Between the roll motor and the robot's tool shaft there is an intermediate belt stage. Its shaft joins a large pulley below to a small one above, and turns at up to 1,110 rpm with 3 N m at peak, both ways.

Heights from the lower face of the large pulley's hub:

- Large pulley: bore 10 H7, from 0 to 15 mm. The lower bearing sits on this pulley's own hub.
- Upper bearing, a 6003 (17 x 35 x 10 mm): from 20.5 to 30.5 mm. It has to be held against moving up the shaft.
- Small pulley: bore 10 H7, from 32.1 to 50.5 mm. Its belt runs at 43 mm and pulls sideways with up to 250 N.

Both pulleys have a 3 mm keyway to DIN 6885, and must come off for service. Nothing may work loose under constant reversing. Yearly need: 600.

Reversing torque rules out set screws alone, so each pulley gets a key and is drawn against a shoulder by an M4 screw and washer in the shaft's end. Thread lock keeps the screws from working loose. The shaft ends 0.4 mm short of the outer end of each pulley's bore, so the washer clamps the pulley and not the shaft.

It is turned from C45, 49.7 mm long. Both pulley seats are 9.98 mm. Between them lies the 17.01 mm journal, a light press fit for the bearing. Its lower end is the large pulley's shoulder. A 21 mm collar above it stops the bearing, and the small pulley rests on the collar's other side.

At the small pulley's shoulder the belt bends the shaft with 250 N x 10.9 mm, or 28 N/mm², and 3 N m adds 15 N/mm² of shear. Both are low for C45.

The keyseats are 12 mm long and milled in one set-up. The thinnest place is the 1.1 mm between the lower keyseat and the shaft's end, of which the chamfer leaves 0.8 mm at the rim. Between keyseat and end thread there is 1.2 mm.

CAD program (CadQuery, mm):

```python
"""Idler shaft. The brief's datum, the lower face of the large pulley's hub, is at z = 15.5; up is +z."""

import math
import cadquery as cq

PITCH = {3: 0.5, 4: 0.7, 5: 0.8, 6: 1.0, 8: 1.25, 10: 1.5}
KEY_GRIP = 0.02
LEAD_IN = 0.5


def tapped_hole(d, depth):
    """A cutter for a blind tapped hole that goes down from the origin."""
    r, core = d / 2, round(d - PITCH[d], 1) / 2
    drill_depth = depth + 3 * PITCH[d]
    tip = drill_depth + core / math.tan(math.radians(59))
    shape = [(0, 0), (r, 0), (r, -depth), (core, -depth), (core, -drill_depth), (0, -tip)]
    return cq.Workplane("XZ").polyline(shape).close().revolve(360, (0, 0, 0), (0, 1, 0))


MOTOR_BELT_Z = 12
ROLL_BELT_Z = 50
BEARING_BORE = 17
BEARING_WIDTH = 10
BEARING_ZS = (17, 36)
GUIDE_SEAT = 2.4
IDLER_END_D = 10
IDLER_KEY = (3, 12)
IDLER_KEY_FLOOR = 3.2
IDLER_WASHER_Z, IDLER_HUB_Z, IDLER_SHOULDER_R, PINION_WASHER_Z, END_GAP = MOTOR_BELT_Z + 3.5, 30.5, 10.5, 66, 0.4
JOURNAL_R = (BEARING_BORE + 0.01) / 2
JOURNAL_TOP = BEARING_ZS[1] + BEARING_WIDTH
PULLEY_SEAT_R = (IDLER_END_D - 0.02) / 2
IDLER_ENDS, PINION_SEAT_Z = (IDLER_WASHER_Z + END_GAP, PINION_WASHER_Z - END_GAP), ROLL_BELT_Z - GUIDE_SEAT

pulley_seats = (
    cq.Workplane("XY", origin=(0, 0, IDLER_ENDS[0]))
    .circle(PULLEY_SEAT_R)
    .extrude(IDLER_ENDS[1] - IDLER_ENDS[0])
    .faces("<Z or >Z")
    .edges()
    .chamfer(0.3)
)
journal = (
    cq.Workplane("XY", origin=(0, 0, IDLER_HUB_Z))
    .circle(JOURNAL_R)
    .extrude(JOURNAL_TOP - IDLER_HUB_Z)
    .faces("<Z")
    .edges()
    .chamfer(LEAD_IN)
)
shoulder = (
    cq.Workplane("XY", origin=(0, 0, JOURNAL_TOP))
    .circle(IDLER_SHOULDER_R)
    .extrude(PINION_SEAT_Z - JOURNAL_TOP)
)
shaft = pulley_seats.union(journal).union(shoulder)

for z in (23, 57.5):
    keyseat = (
        cq.Workplane("YZ", origin=(IDLER_KEY_FLOOR, 0, z))
        .slot2D(IDLER_KEY[1], IDLER_KEY[0] - KEY_GRIP, 90)
        .extrude(IDLER_KEY[0])
    )
    shaft = shaft.cut(keyseat)

end_tap = tapped_hole(4, 10)
shaft = shaft.cut(end_tap.rotate((0, 0, 0), (1, 0, 0), 180).translate((0, 0, IDLER_ENDS[0])))
shaft = shaft.cut(end_tap.translate((0, 0, IDLER_ENDS[1])))

result = shaft
```
